- Gives a glowing lamp head its robot face: dark, round, with two eyes and brows that can be seen and felt.
- It sits on the front of a milky polycarbonate dome with a 2 mm wall. The dome's outer radius is 49.5 at z 78 and shrinks by 1° going up; a shoulder of radius 41 starts near z 120 and ends at the crown, z 161.
- The dome has two 3.2 mm holes on its front centreline, at z 101 and 118.
- The collar below ends at z 82, and the face turns past it with the dome.
- A child may pull at it with 90 N.
- Dry rooms; 50,000 a year.

A flat face has to meet a surface that curves in two directions, so its rim does the fitting. The face is a shallow ABS cup, moulded, 56 mm across at the front, with a rim cut to the dome's own shape plus 0.05 mm.

- Adhesive goes round the rim. At 2 mm wide it gives about π x 54 x 2 = 340 mm², so 90 N is 0.27 MPa.
- Two 3 mm pegs enter the dome's holes and keep the face upright while the glue sets. They end 0.5 past the inner wall.
- The centre lies at z 116.5, which leaves 6.5 mm above the collar.
- Front and rim are 2 mm thick, with a 1.5 mm round at the front edge.
- Eyes, 11 across, and brows stand 0.7 proud, formed in the same tool. The mould's parting follows the curved rim.

CAD program (CadQuery, mm):

```python
"""Face. It goes on from outside: two pegs locate it, and a bead of adhesive round its rim holds it."""

from math import radians, tan
import cadquery as cq

WALL = 2
DRAFT = 1
LONG_DRAFT = 0.6  # on the pegs
SLOPE, LEAN = tan(radians(DRAFT)), tan(radians(LONG_DRAFT))
RELIEF = 0.7
PEG = 3
DOME_R, DOME_TOP, DOME_ROUND = 49.5, 161, 41
FACE_D, FACE_Y, FACE_Z, FACE_EDGE = 56, -53.5, 116.5, 1.5
EYE_D, EYE_X, EYE_Z = 11, 13, 122.3
BROW_AT, BROW_SIZE, BROW_ANGLE = (9, 129.5), (7, 2.4), 36
FACE_PEGS, FACE_GAP = (101, 118), 0.05
DECK_Z = 76
DECK_TOP = DECK_Z + WALL


def post(d, y0, y1):
    """A drafted round body on the axis of the face: d across at y0, widening toward y1."""
    length = y1 - y0
    return cq.Workplane(
        obj=cq.Solid.makeCone(
            d / 2, d / 2 + length * SLOPE, length, cq.Vector(0, y0, FACE_Z), cq.Vector(0, 1, 0)
        )
    )


def dome_body(inset=0):
    r, top = DOME_R - inset, DOME_TOP - inset
    corner = (r - (top - DECK_TOP) * SLOPE, top)
    half = (
        cq.Sketch()
        .polygon([(0, DECK_TOP), (r, DECK_TOP), corner, (0, top), (0, DECK_TOP)])
        .vertices(cq.selectors.NearestToPointSelector((*corner, 0)))
        .fillet(DOME_ROUND - inset)
    )
    return cq.Workplane("XZ").placeSketch(half).revolve(360, (0, 0, 0), (0, 1, 0))


face = (
    post(FACE_D, FACE_Y, FACE_Y + FACE_D / 2)
    .edges("<Y")
    .fillet(FACE_EDGE)
    .cut(post(FACE_D - 2 * WALL, FACE_Y + WALL, FACE_Y + FACE_D))
    .cut(dome_body(-FACE_GAP))  # the rim follows the dome
)

front = cq.Workplane("XZ", origin=(0, FACE_Y, 0))
for side in (-1, 1):  # eyes and brows
    eye = front.center(side * EYE_X, EYE_Z).circle(EYE_D / 2).extrude(RELIEF)
    brow = (
        front.center(side * BROW_AT[0], BROW_AT[1])
        .slot2D(*BROW_SIZE, angle=side * BROW_ANGLE)
        .extrude(RELIEF)
    )
    face = face.union(eye).union(brow)

for z in FACE_PEGS:
    long = -FACE_Y - DOME_R + (z - DECK_TOP) * SLOPE + 0.5
    peg = (
        cq.Workplane("XY", origin=(0, FACE_Y + WALL, z))
        .polyline([(0, 0), (PEG / 2 + long * LEAN, 0), (PEG / 2, long - 0.5), (PEG / 2 - 0.5, long), (0, long)])
        .close()
        .revolve(360, (0, 0, 0), (0, 1, 0))
    )
    face = face.union(peg)

result = face
```
